In the electrical bay of a beading machine, all the switchgear sits on one upright mounting plate. Two level supports, one low and one high, carry that plate across the bay.

- Each support reaches between two upright 2 mm sheet walls, 436 mm apart.
- The plate lies flat on the support's front. Two M6 screws hold it there, 53.5 mm from the left wall and 334 mm apart.
- The screws are put in from the front. The bay's back is welded shut, so nobody can reach behind the plate.
- Behind the plate there is 165 mm of free depth.
- Plate and switchgear weigh about 10 kg with their wires (estimate), shared by both supports.
- The maker needs 120 a year and wants no dedicated tools for them.

Since nobody can hold a nut behind the plate, the thread has to be in the support itself. That sets the thickness: 6 mm of S235 gives an M6 screw one diameter of thread.

Flat bar of 20 x 6 mm is sawn to 436 mm, drilled and tapped twice, and welded between the walls. It stands with its 20 mm side upright, so it is stiff against the weight and offers the plate a broad face.

Each screw carries 98 N / 4 = 24.5 N. At 53.5 mm from the wall that is 1.3 N m, and on a section modulus of 6 x 20² / 6 = 400 mm³ it makes about 3 MPa.

The holes lie 2.5 mm off the middle of the bar, to the right, as the plate does in its bay.

The model, in CadQuery:

```python
"""Panel bar, drawn lying on its back: the origin is the middle of its front face, x points right and y up in the bay."""

import cadquery as cq

TUBE = 30
TUBE_R = 4
MULLION_W, MULLION_X = 40, 443
SHEET = 2
LEFT_BAY = (TUBE, MULLION_X - MULLION_W / 2)
X_PANEL = sum(LEFT_BAY) / 2
PANEL_SCREWS = [(x * 167, z) for x in (-1, 1) for z in (-193, 130)]
PANEL_BAR_W, PANEL_BAR_T = 20, 6


def span(bay):
    return bay[1] - bay[0]


PANEL_BAR = (TUBE_R + SHEET, MULLION_X - SHEET / 2)

result = (
    cq.Workplane("XY", origin=(0, 0, -PANEL_BAR_T))
    .box(span(PANEL_BAR), PANEL_BAR_W, PANEL_BAR_T, centered=(True, True, False))
    .faces(">Z")
    .workplane(origin=(0, 0, 0))
    .pushPoints([(X_PANEL + x - sum(PANEL_BAR) / 2, 0) for x, _ in PANEL_SCREWS[::2]])
    .hole(6)
)
```
